On the back of a robot's shoulders a grey panel ends in a raw edge, which a coloured band must frame. Sizes are in a plane through the neck axis, 700 mm above the floor, tilted 32 degrees so that its normal leans forward; y runs to the back in that plane.

- Panel's edge: 0.35 mm inside a smooth curve through (±108.6, 43.5), (±107.2, 70.3), (±98.8, 90.8) and (0, 99). The panel's face lies 2.4 mm off the shell.
- The band lies on the torso's rear shell, which is 3 mm of ABS. The shell's half width and depth behind the neck are 156 and 109 mm at 746 mm height, 138 and 93 at 769, and 103 and 64 at 781.
- The rear shell comes off alone for service, so nothing on it may pass y = 43.5 forward.
- No fixing may show from outside.
- No load but cleaning; 1,000 a year.

The band is a slim arch on a doubly curved shoulder, a shape that only moulding gives cheaply. ABS matches the shell it is glued to, so both grow alike with warmth.

Its inner edge follows the panel, 0.35 mm clear of it at the shell and about 0.4 mm at the face. It is about 8 mm wide at the sides and 5 mm at the back. It is 2.35 mm thick, and its underside follows the shell's surface with room for 0.15 mm of adhesive. Its face thus lies 2.5 mm off the shell, 0.1 mm above the panel's, and hides the raw edge.

Both ends stop at y = 43.7, which is 0.2 mm behind the service line, so the rear shell takes the band with it.

Such a thin arch is easily stuck on crooked or spread. Three moulded pins prevent that: one on each side at (±110, 75) and one at the back at (0, 101.5). They are 2 mm in diameter and 7 mm long from the middle of the band's wall, and enter 2.2 mm holes drilled through the shell. All point along the tilted plane's normal, so the mould opens in one direction and the band goes on in one straight push. Straight edges and ends would drag along the mould's steel over their full height, so the band's have 1 degree of draft and narrow toward the outer face, which takes about 0.1 mm at most off each.

The model, in FreeCAD:

```python
"""Nape trim. The origin lies on the neck axis, 700 above the floor; x and y lie in the tilted plane, and z is its normal."""

import FreeCAD as App
import Part
from FreeCAD import Vector
import math

RIGHT = Vector(1, 0, 0)
LEFT = Vector(-1, 0, 0)
UP = Vector(0, 0, 1)
DOWN = Vector(0, 0, -1)
SIDES = (-1, 1)
LEAD_IN = 0.5


def pairs(x, *ys):
    """Places to the left and the right of the middle."""
    return [(s * x, y) for y in ys for s in SIDES]


DRAFT = 1.5
SEAM = 0.2
TORSO = [  # height above the torso's lower edge, which is 473 above the floor; half width, front, back, corner, crown
    (0, 153, 158, 100, 30, 3), (57, 163, 168, 109, 34, 6), (127, 169, 173, 116, 38, 9), (172, 170, 174, 118, 41, 10), (239, 165, 166, 116, 48, 11),
    (273, 156, 145, 109, 54, 11), (296, 138, 104, 93, 56, 10), (308, 103, 62, 64, 46, 7), (312, 58, 30, 32, 28, 4), (313, 26, 12, 12, 14, 2)]
SLANT, SLANT_Z, TAPE = 32, 227, 0.15
TRIM_T = 2.5
EDGE_DRAFT = 1  # degrees by which the band's edges and ends lean, to leave the mould
CHEST_T = 2.4
TRIM_EDGE = [(30, -186), (75, -186), (92, -186), (103, -184), (106, -174), (116, -143), (119, -86), (117, 29), (116, 78), (109, 98), (79, 103), (30, 104)]
CHEST_EDGE = [(30, -180), (70, -180), (86, -180), (96, -178), (99, -169), (108, -141), (111, -86), (109, 29), (108, 75), (102, 93), (77, 98), (30, 99)]
NAPE_Y = 43.5  # the service line, over the seam between the torso's front and rear shells
DOWEL_D = 2
DOWEL_L = 7
DOWELS = pairs(110, 75) + [(0, 101.5)]  # on the nape


def even(rows, count):
    """Rows at even steps, on curves that pass through the given ones and never overshoot them."""
    steps = [math.hypot(b[0] - a[0], max(abs(v - u) for u, v in zip(a[1:4], b[1:4]))) for a, b in zip(rows, rows[1:])]
    rates = [[(v - u) / h for u, v in zip(a, b)] for a, b, h in zip(rows, rows[1:], steps)]
    slopes = [rates[0], *([2 * p * q / (p + q) if p * q > 0 else 0 for p, q in zip(a, b)] for a, b in zip(rates, rates[1:])), rates[-1]]
    out = []
    for i in range(count):
        s, k = i * sum(steps) / (count - 1), 0
        while k < len(steps) - 1 and s > steps[k]:
            s, k = s - steps[k], k + 1
        t, h = s / steps[k], steps[k]
        out.append([(1 + 2 * t) * (1 - t) ** 2 * a + t * (1 - t) ** 2 * h * p + t * t * (3 - 2 * t) * b + t * t * (t - 1) * h * q
                    for a, b, p, q in zip(rows[k], rows[k + 1], slopes[k], slopes[k + 1])])
    return out


def chest_quarter(half, deep, lean, corner, crown):
    """Poles of the torso's section, from the seam to its middle: a drafted side, a round corner, a crowned face."""
    across, along, side = min(corner, 0.55 * half), min(corner, 0.55 * deep), half - lean * deep
    return [(half, 0), (half - lean * (deep - along) / 2, (deep - along) / 2), (half - lean * (deep - along), deep - along - crown / 2),
            (side - crown / 3, deep - crown), (side - across, deep - crown / 2), ((side - across) / 2, deep)]


def arch(quarter, way, z, grow):
    """The front or back half of a section, moved outward by grow."""
    poles = [Vector(x, y, 0) for x, y in quarter + [(-x, y) for x, y in quarter[::-1]]]
    normals = [(b - a).normalize().cross(UP) for a, b in zip(poles, poles[1:])]
    shifts = [RIGHT, *((m + n).normalize() * (1 / math.sqrt((m + n).Length / 2)) for m, n in zip(normals, normals[1:])), LEFT]
    poles = [p + s * grow for p, s in zip(poles, shifts)]
    points = [Vector(p.x, way * p.y, z) for p in poles][::-way]  # the two halves run on from each other
    spans = len(points) - 3
    curve = Part.BSplineCurve()
    curve.buildFromPolesMultsKnots(points, [4] + [1] * (spans - 1) + [4], [float(k) for k in range(spans + 1)], False, 3)
    return curve.toShape()


def lofted(rows, quarter, grow, count):
    """A smooth solid up through the rows, grown by that much."""
    rows, wires = even(rows, count), []
    for k, (z, half, front, back, *rest) in enumerate(rows):
        a, b = rows[max(k - 1, 0)], rows[min(k + 1, count - 1)]
        rise = math.atan2(sum(a[1:4]) - sum(b[1:4]), 3 * (b[0] - a[0]))
        lean = math.tan(math.radians(DRAFT)) / max(math.cos(math.atan2(a[1] - b[1], b[0] - a[0])), 0.15)
        wires.append(Part.Wire([arch(quarter(half, deep, lean, *rest), way, z + grow * math.sin(rise), grow * math.cos(rise))
                                for way, deep in ((-1, front), (1, back))]))
    return Part.makeLoft(wires, True, False, False, 8)


def trunk(grow=0):
    """The torso without its arms; it runs on below its lower edge."""
    return lofted([(-24, 148, 153, 95, 28, 2), *TORSO], chest_quarter, grow, 20)


def beyond(y, low=-200):
    """All that lies behind the plane at y, above low."""
    return Part.makeBox(700, 300, 700, Vector(-350, y, low))


def slanted(solid):
    """A part of the torso, moved into the tilted plane's axes."""
    return solid.transformed(CHEST_FRAME.inverse().toMatrix())


CHEST_FRAME = App.Placement(Vector(0, 0, SLANT_Z), App.Rotation(RIGHT, SLANT))
UNDERSIDE = slanted(trunk(TAPE))  # the torso with its tape


def prism(poles, draft):
    """A symmetric outline, run out along z; it is true at the band's underside, and narrows upward by the draft angle, or widens if that is negative."""
    poles = [Vector(x, y, 0) for x, y in poles + [(-x, y) for x, y in poles[::-1]]]
    count = len(poles)
    inward = [UP.cross(poles[(k + 1) % count] - poles[k - 1]).normalize() for k in range(count)]
    feet = [hit.z for hit in piercings(UNDERSIDE, [(p.x, p.y) for p in poles])]
    slope, wires = math.tan(math.radians(draft)), []
    for z in (0, 100):  # below and above the whole band
        points = [p + n * (slope * (z - foot)) + Vector(0, 0, z) for p, n, foot in zip(poles, inward, feet)]
        curve = Part.BSplineCurve()
        curve.buildFromPolesMultsKnots(points, [1] * (count + 1), [float(k) for k in range(count + 1)], True, 3)
        length = curve.length()
        stops = [0.0] + [curve.parameterAtDistance(length * k / 10, 0.0) for k in range(1, 10)] + [float(count)]
        wires.append(Part.Wire([curve.toShape(a, b) for a, b in zip(stops, stops[1:])]))
    return Part.makeLoft(wires, True, True, False, 8)


def piercings(skin, places):
    """Where lines along z, through the places, leave the skin."""
    hits = []
    for x, y in places:
        inside = skin.common(Part.makeLine(Vector(x, y, -1000), Vector(x, y, 1000)))
        hits.append(Vector(x, y, max(v.Z for v in inside.Vertexes)))
    return hits


def dowel_roots():
    """In the middle of the chest pieces' wall."""
    return piercings(slanted(trunk(CHEST_T / 2)), DOWELS)


def dowels(roots, long):
    r = DOWEL_D / 2
    tip = r - long * math.tan(math.radians(0.6))
    pins = []
    for root in roots:
        shank = Part.makeCone(r, tip, long - LEAD_IN, root, DOWN)
        lead = Part.makeCone(tip, tip - 0.3, LEAD_IN, root + DOWN * (long - LEAD_IN), DOWN)
        pins.append(shank.fuse(lead))
    return pins


def chest_layer(edge, draft, top):
    """A layer that lies on its tape on the torso's back half, within an outline; its edges and ends have draft."""
    end = NAPE_Y + SEAM
    foot = piercings(UNDERSIDE, [(max(edge)[0], end)])[0]  # the ends lean from their lowest corner
    layer = prism(edge, draft)
    layer = layer.common(beyond(end).rotated(foot, RIGHT, -draft))
    layer = layer.common(slanted(trunk(top)))
    return layer.cut(UNDERSIDE)


trim = chest_layer(TRIM_EDGE, EDGE_DRAFT, TRIM_T)
trim = trim.cut(prism(CHEST_EDGE, -EDGE_DRAFT))
trim = trim.multiFuse(dowels(dowel_roots(), DOWEL_L)).removeSplitter()

result = trim
Part.show(result)
```
